A robot's waist motor stands beside the axis and drives the hollow input sleeve of a reducer. This part takes the torque from the motor's pinion to the sleeve. Heights count from the sleeve's shoulder.

1. Sleeve: seat Ø69.96 above a Ø100 shoulder, with six M6 threads on an 86 mm circle.
2. Pinion: 23 teeth, module 2, 20°, on a parallel axis 109 mm away. Its teeth run from 2 mm below the shoulder to 18 mm above.
3. Room: Ø182, up to 22 mm above the shoulder, open toward the pinion.
4. Up to 65 N·m in both directions, at up to 950 rpm, in grease.
5. The shop hobs and hardens teeth but cannot grind them.
6. 400 a year.

The centre distance settles the teeth: 109 mm at module 2 makes 109 in all, so this gear has 86. Its tip circle of 176 mm leaves 3 mm to the wall.

At 65 N·m the tooth force is 65 / 0.086 = 756 N. On a 16 mm face that is about 54 MPa at the root, which 42CrMo4 carries easily. Wear matters more, so the flanks are induction hardened. As they can't be ground afterwards, each tooth is hobbed 0.12 mm thin, and the flanks run in.

The blank is turned from a sawn disc. A recess Ø150 and 8 mm deep takes out weight and hides the M6 heads, which are 6 mm high. It leaves an 8 mm web on the shoulder and an 8.5 mm rim under the teeth. The Ø70 bore is ground after hardening, because it centres the gear.

The model, in CadQuery:

```python
"""Centre gear."""

import math
import cadquery as cq


def polar(radius, angle):
    return (radius * math.cos(math.radians(angle)), radius * math.sin(math.radians(angle)))


def ring(pcd, count, start=0):
    """Evenly spaced places on a bolt circle."""
    return [polar(pcd / 2, start + 360 * k / count) for k in range(count)]


LEAD_IN = 0.5
CLEAR = {3: 3.4, 4: 4.5, 5: 5.5, 6: 6.6, 8: 9, 10: 11}
GEAR_MODULE = 2
CENTRE_TEETH = 86
GEAR_WIDTH = 16
GEAR_BORE = 70
GEAR_SPOTS = ring(86, 6)

BACKLASH = 0.06  # in modules, taken off each wheel's teeth: the flanks are induction hardened as hobbed, and run in instead of being ground


def tooth_half(teeth, radius):
    """Half the angle of a 20 degree involute tooth at a radius in modules."""
    involute = lambda a: math.tan(a) - a
    base = teeth / 2 * math.cos(math.radians(20))
    return math.degrees((math.pi / 2 - BACKLASH) / teeth + involute(math.radians(20)) - involute(math.acos(min(base / radius, 1))))


def gear_outline(module, teeth):
    """A spur gear with a tooth on +x."""
    root, tip = teeth / 2 - 1.25, teeth / 2 + 1
    foot = max(root + 0.25, teeth / 2 * math.cos(math.radians(20)))
    middle = (foot + tip) / 2

    def at(k, r, side, more=0):
        return polar(module * r, 360 * k / teeth + side * (tooth_half(teeth, r) + math.degrees(more / r)))

    gear = cq.Workplane("XY").moveTo(*at(0, root, -1, 0.12))
    for k in range(teeth):
        if k:
            gear = gear.lineTo(*at(k, root, -1, 0.12))
        gear = (
            gear.lineTo(*at(k, foot, -1))
            .threePointArc(at(k, middle, -1), at(k, tip, -1))
            .lineTo(*at(k, tip, 1))
            .threePointArc(at(k, middle, 1), at(k, foot, 1))
            .lineTo(*at(k, root, 1, 0.12))
        )
    return gear.close()


def tip_d(module, teeth):
    return module * (teeth + 2)


FLOOR = 8
RECESS = 150
OVER = 1  # the blank stands this far beyond the tooth tips, along the slope of its chamfers

tip = tip_d(GEAR_MODULE, CENTRE_TEETH) / 2
bore = GEAR_BORE / 2
recess = RECESS / 2

# The turned blank, as (radius, z) corners
blank = (
    cq.Workplane("XZ")
    .polyline([
        (tip - LEAD_IN, 0),
        (tip + OVER, LEAD_IN + OVER),
        (tip + OVER, GEAR_WIDTH - LEAD_IN - OVER),
        (tip - LEAD_IN, GEAR_WIDTH),
        (recess + LEAD_IN, GEAR_WIDTH),
        (recess, GEAR_WIDTH - LEAD_IN),
        (recess, FLOOR),
        (bore + LEAD_IN, FLOOR),
        (bore, FLOOR - LEAD_IN),
        (bore, LEAD_IN),
        (bore + LEAD_IN, 0),
    ])
    .close()
    .revolve(360, (0, 0, 0), (0, 1, 0))
)

screws = cq.Workplane("XY", origin=(0, 0, -1)).pushPoints(GEAR_SPOTS).circle(CLEAR[6] / 2).extrude(FLOOR + 2)

result = gear_outline(GEAR_MODULE, CENTRE_TEETH).extrude(GEAR_WIDTH).intersect(blank).cut(screws)
```
